Please design the cover that closes the battery bay under our robot vacuum cleaner. x runs aft, y to the right, z up from the floor.

The underside is at z 10. The opening starts at x -64.2 and its side neighbours stand at y ±48.8; a moving roller head begins at x -10. At the front edge the chassis floor is 2 mm thick (z 10 to 12), with free room above it to z 15.5 and forward to x -68, at y 18 to 30 on both sides, where the floor's edge is at x -64.9. At the rear two bosses end at z 14, at x -16.5, y ±30.5, in round recesses 9.2 across, with pilots for 2.9 mm tapping screws (heads 5.5 x 2.4).

The pack weighs 190 g, is 37 x 70 mm, centred at x -42, and its underside belongs at z 13.4. The rating label, 60 x 28 mm, goes on the outside. Nothing may hang below z 10. We need 50,000 a year.

The cover has to lie flush, carry 1.9 N of battery and come off with two screws. I mould it in ABS as a 2 mm plate, 52.5 x 97 mm, which leaves 0.2 to 0.3 mm at the front and sides and 1.5 mm to the moving head.

Two tabs, each 10 mm wide, reach 2.4 mm forward and lie on top of the chassis floor with 0.1 mm to spare. They hold the front edge, so screws are needed only at the rear. Their tips are bevelled underneath, so that the cover can be tilted in. Seen from below they are open, so the mould needs no slide.

The screw seats are cups that rise to the bosses at z 14. The heads sit at z 12.5 on 1.5 mm of plastic and end at z 10.1, inside the surface. Two ribs at y ±12 bring the pack to z 13.4. A field 0.2 mm deep, 61 x 29 mm, keeps the label's edges from being rubbed up.

The part in FreeCAD (millimetres):

```python
"""Battery cover."""

import FreeCAD as App
import Part
from FreeCAD import Vector

WALL = 2
CLEAR_LARGE = 3.2
HANDS = (-1, 1)  # left, right
BELLY_Z = 10
FLOOR_Z = BELLY_Z + WALL
COVER_X, COVER_SEAM_Y = (-64, -11.5), 48.6
COVER_SCREW_X, BATTERY_SCREW_Y = -16.5, 30.5
SEAT_Z = 14  # where the covers' screw cups meet the chassis


def both(points):
    return [(x, hand * y) for x, y in points for hand in HANDS]


def block(x0, x1, y0, y1, z0, z1, r=0):
    """A box between these limits; r rounds its upright edges."""
    box = Part.makeBox(x1 - x0, y1 - y0, z1 - z0, Vector(x0, y0, z0))
    if r:
        upright = [e for e in box.Edges if abs(e.Vertexes[0].Z - e.Vertexes[1].Z) > 0.01]
        box = box.makeFillet(r, upright)
    return box


def cylinders(points, d, z0, z1):
    return [Part.makeCylinder(d / 2, z1 - z0, Vector(x, y, z0)) for x, y in points]


def screw_cups(cover, points):
    """Counterbored seats in a cover of the underside."""
    cover = cover.fuse(cylinders(points, 8.7, FLOOR_Z - 0.5, SEAT_Z))
    cover = cover.cut(cylinders(points, 6, BELLY_Z, 12.5))
    return cover.cut(cylinders(points, CLEAR_LARGE, BELLY_Z, SEAT_Z))


def make_battery_cover():
    cover = block(*COVER_X, -COVER_SEAM_Y + 0.1, COVER_SEAM_Y - 0.1, BELLY_Z, FLOOR_Z, 0.5)
    cover = screw_cups(cover, both([(COVER_SCREW_X, BATTERY_SCREW_Y)]))
    tab = [(COVER_X[0], 11), (COVER_X[0] + 2, 11), (COVER_X[0] + 2, 13.6), (COVER_X[0] - 2.4, 13.6), (COVER_X[0] - 2.4, 12.6), (COVER_X[0] - 1.6, 12.1), (COVER_X[0], 12.1)]
    added = []
    for y in (-29, 19):
        outline = Part.makePolygon([Vector(x, y, z) for x, z in tab + tab[:1]])
        added.append(Part.Face(outline).extrude(Vector(0, 10, 0)))
    added += [block(-58, -26, y - 0.6, y + 0.6, FLOOR_Z - 0.5, 13.4) for y in (-12, 12)]  # ribs under the battery
    cover = cover.fuse(added)
    cover = cover.cut(block(-55, -26, -30.5, 30.5, BELLY_Z, BELLY_Z + 0.2, 1))  # field for the rating label
    return cover.removeSplitter()


result = make_battery_cover()
Part.show(result)
```
